Where a drone's pod narrows into its tail boom, a carbon tube that carries the tail needs a firm support inside the shell.

- Datum: wing leading edge on the centre line, y aft, z up, mm.
- Tube: 20 outside, along y, axis at z -205. It is also held at y 106.5.
- The support's aft face is at y 203.
- Shell: 1.5 wall. Its outer half width, keel, widest line and crown are 43, -249, -202, -135 at y 190 and 29, -236, -203, -166 at y 240. A pylon rises from it above.
- Load: the tail lifts with up to 48 N at y 915, so the tube presses here with 48 × 808.5 / 95 = 409 N, up or down.
- 100 a year, at -10 to 40 °C.

The 409 N must pass from a thin tube into a thin shell, so I use a flat bulkhead that meets the shell along its flanks and keel. Birch plywood, 3 mm thick and cut by laser, is light, bonds well and needs no tool. The tube bears on it with 409 / (20 × 3) = 6.8 MPa, which plywood stands.

The shell tapers here, while the laser cuts square edges. The outline is therefore the part that fits inside the shell at both faces, less 0.15 mm for epoxy. The tube's hole is 20.1 mm, a close fit for bonding.

The frame ends at z -150, where the pylon goes on upward. An 18 mm hole at z -174 leaves 12 mm of wood above the tube's hole.

CAD program (build123d, mm):

```python
"""Boom frame, drawn flat: x is the brief's x, y is its z, and z runs forward from the aft face at the brief's y 203."""

import functools
import math
from build123d import *

BOND = 0.15  # epoxy line
PLY = 3
TAB_W = 20
HULL = [
    (-310, 48, -237, -189, -141),
    (-275, 63, -250, -186, -117),
    (-235, 77, -260, -182, -88),
    (-170, 90, -273, -180, -48),
    (-90, 93, -281, -182, -18),
    (-10, 89, -285, -188, -8),
    (70, 79, -282, -196, -38),
    (140, 61, -267, -201, -95),
    (190, 43, -249, -202, -135),
    (240, 29, -236, -203, -166),
    (310, 26, -233, -204, -176),
    (450, 24, -231, -205, -179),
    (760, 21, -230, -206, -182),
    (900, 20, -230, -206, -182),
]
PYLON_NOSE, PYLON_RAKE, PYLON_TAIL, PYLON_HALF = -8, 0.9, 236, 42  # leading edge at the wing and its run per mm, trailing edge, half thickness
PYLON_FOOT, PYLON_BLEND = -190, 40
HULL_CUTS = [(0, -330, 0), (4, -262, 0), (8, -184, 0), (12, -106, 0), (16, -45, 4), (20, 5, 13), (24, 48, 22), (28, 88, 29), (32, 120, 33), (36, 158, 36), (40, 195, 37), (44, 222, 34), (48, 272, 18), (52, 390, 0), (56, 540, 0), (60, 690, 0), (63, 802, 0)]
BOOM_Z = -205
HULL_WALL = 1.5
SEAT = HULL_WALL + BOND
BOOM_FRAME = 203
BEARER_X = 34
BEARER_TAB = (-251, -243)
BOOM_TUBE = (20, 18, 100, 830)  # outside, bore, from, to
Z = Vector(0, 0, 1)
SIDES = (1, -1)  # left, right


def sin(degrees):
    return math.sin(math.radians(degrees))


def cos(degrees):
    return math.cos(math.radians(degrees))


def box(x0, x1, y0, y1, z0, z1):
    return Solid.make_box(abs(x1 - x0), abs(y1 - y0), abs(z1 - z0), Plane((min(x0, x1), min(y0, y1), min(z0, z1))))


def window(plane, a0, a1, b0, b1, corner, grow=0.0):
    """A rounded rectangle in a plane."""
    face = Face.make_rect(abs(a1 - a0) + 2 * grow, abs(b1 - b0) + 2 * grow)
    return plane * Pos((a0 + a1) / 2, (b0 + b1) / 2) * face.fillet_2d(corner + grow, face.vertices())


def disc(d, a, b):
    return Pos(a, b) * Face(Wire.make_circle(d / 2))


def prism(face, way, start, end):
    return Solid.extrude(face.translate(way * start), way * (end - start))


def keep(solid):
    add(solid, mode=Mode.INTERSECT, clean=False)


def cut_face(solid, plane):
    """The section of a solid, laid in the XY plane."""
    return plane.to_local_coords((solid & Face.make_rect(900, 900, plane)).faces()[0])


def along(rows, s):
    """The row at station s, on smooth curves through the given rows."""
    k = max(0, min(len(rows) - 2, sum(r[0] <= s for r in rows) - 1))
    before, a, b, after = rows[max(k - 1, 0)], rows[k], rows[k + 1], rows[min(k + 2, len(rows) - 1)]
    h = b[0] - a[0]
    t = (s - a[0]) / h

    def slope(p, q, r, i):
        if p is q or q is r:
            return (r[i] - p[i]) / (r[0] - p[0])
        return ((q[i] - p[i]) / (q[0] - p[0]) * (r[0] - q[0]) + (r[i] - q[i]) / (r[0] - q[0]) * (q[0] - p[0])) / (r[0] - p[0])

    return [(1 + 2 * t) * (1 - t) ** 2 * a[i] + t * t * (3 - 2 * t) * b[i] + h * t * (1 - t) * ((1 - t) * slope(before, a, b, i) - t * slope(a, b, after, i)) for i in range(1, len(a))]


def girth(y, z):
    """The square of the fuselage's half width: an egg-shaped pod and boom, blended into the pylon. Negative outside the side view."""
    half, keel, widest, crown = along(HULL, y)
    pod = half**2 * (1 - ((z - widest) / ((crown if z > widest else keel) - widest)) ** 2)
    nose = PYLON_NOSE + PYLON_RAKE * z
    u = min((y - nose) / (PYLON_TAIL - nose), 1.3)
    pylon = PYLON_HALF**2 * u * (1 - u) * (1 - 0.7 * min(u, 1)) / 0.174 - max(PYLON_FOOT - z, 0) ** 2 - 2 * max(z, 0) ** 2
    blend = max(1 - abs(pod - pylon) / PYLON_BLEND**2, 0)
    return max(pod, pylon) + blend**3 * PYLON_BLEND**2 / 6


def on_hull(y, z, side=1):
    """The point of the fuselage's flank at y and z, and the way that it looks."""
    x = side * math.sqrt(max(girth(y, z), 0))
    return Vector(x, y, z), Vector(x, (girth(y - 0.1, z) - girth(y + 0.1, z)) / 0.4, (girth(y, z - 0.1) - girth(y, z + 0.1)) / 0.4).normalized()


@functools.cache
def hull_section(y, lean, count=28):
    """Points and normals from keel to crown on the left half of a section."""
    spot = lambda s: (y + s * sin(lean), BOOM_Z + s * cos(lean))
    ends = []
    for step in (-4, 4):
        s = 0
        for _ in range(24):
            while girth(*spot(s + step)) > 0:
                s += step
            step /= 2
        ends.append(s + 4 * step)
    return [on_hull(*spot(ends[0] + (ends[1] - ends[0]) * (1 - cos(180 * k / count)) / 2)) for k in range(count + 1)]


def both_sides(left):
    """A closed outline from its left half."""
    steps = list(range(len(left)))
    return Wire([Edge.make_spline(left, parameters=steps), Edge.make_spline([Vector(-p.X, p.Y, p.Z) for p in left[::-1]], parameters=steps)])


@functools.cache
def hull(depth=0.0):
    """Pod, pylon and boom as one solid, depth under the outer face."""
    wires, last = [], HULL_CUTS[-1][0]
    for k in range(last + 1):
        y, lean = along(HULL_CUTS, k)
        left = [point - normal * depth for point, normal in hull_section(y, lean)]
        wires.append(both_sides([Vector(p.X, y, p.Z) for p in left] if k in (0, last) else left))
    return Solid.make_loft(wires)


y = BOOM_FRAME
low = -300
high = -150
openings = ()
holes = [(BOOM_TUBE[0] + 0.1, 0, BOOM_Z), (18, 0, -174)]
tabs = ()
bearers = False

aft, front = (cut_face(hull(SEAT), Plane.XZ.offset(-at)) for at in (y, y - PLY))
with BuildPart() as part:
    extrude(aft, PLY, dir=Z)
    keep(prism(front, Z, -1, PLY + 1))
    keep(box(-100, 100, low, high, -1, PLY + 1))
    with BuildSketch():
        for opening in openings:
            add(window(Plane.XY, *opening))
        for d, x, z in holes:
            add(disc(d, x, z))
        for x, top in tabs:
            with Locations((x, top - PLY / 2), (-x, top - PLY / 2)):
                Rectangle(TAB_W + 0.2, PLY + 0.2)
        if bearers:
            with Locations(*[(side * BEARER_X, sum(BEARER_TAB) / 2) for side in SIDES]):
                Rectangle(PLY + 0.2, BEARER_TAB[1] - BEARER_TAB[0] + 0.2)
    extrude(amount=PLY, mode=Mode.SUBTRACT)

result = part.part
```
